We need the cross member that ties together the upper front of the robot's frame, behind the nose. Datum: the middle of its axis; x across, y forward, z up.

- Two 40 mm square posts hang from its underside at x ±510, 6 mm ahead of the axis. They carry part of the engine deck.
- Two sloping 40 mm square braces meet its rear side at x ±643, at axis height, and hold it up. From there they rise 390 mm over 720 mm toward the rear.
- A battery tray, 246 mm long, sits on top at x −180.
- Two cover brackets, 50 mm wide, stand on top at about x ±368. A latch keeper, 90 mm wide, is fixed to the front at x 0.

Posts and braces are cut to meet your faces. In a jolt each post pulls down with 1.2 kN. The covers leave room to x ±690. It lives in rain and engine heat, and is joined permanently to a steel frame that is zinc dipped whole. 30 a year.

Everything that meets this member wants a flat face, so it is square tube: S235, 40 × 40 × 3, the same width as the posts and braces. It is sawn square, welded in and galvanised with the frame.

The load enters at the posts and leaves at the braces, 133 mm further out. That makes 1.2 kN × 133 mm = 160 N·m on 4.66 cm³, or 34 MPa. The braces pull along their slope, so each also draws the tube back with 1.2 kN × 720 / 390 = 2.2 kN, which the posts resist: 2.2 kN × 133 mm = 293 N·m, or 63 MPa. At the tube's corners that adds up to 97 MPa against 235, so a heavier wall would gain nothing.

At 1,330 mm long it ends at x ±665. That is 22 mm past the braces' centres, enough to back their whole width, and inside the 690 mm that the covers allow. Its ends stay open, and let zinc and air through, so it has no vent holes. In the rear wall, 10 mm holes 40 mm from each end would be in the way: at x ±625 they would lie under the braces' inner walls, which land at x ±622 to ±626, and the weld would have to cross them.

CAD program (CadQuery, mm):

```python
"""Front tube."""

import cadquery as cq

SMALL = (40, 40, 3)
FRONT_TUBE_X = 665

w, h, wall = SMALL
corner = 2 * wall

bore = (
    cq.Workplane("XY")
    .box(2 * FRONT_TUBE_X, w - 2 * wall, h - 2 * wall)
    .edges("|X")
    .fillet(corner - wall)
)

result = (
    cq.Workplane("XY")
    .box(2 * FRONT_TUBE_X, w, h)
    .edges("|X")
    .fillet(corner)
    .cut(bore)
)
```
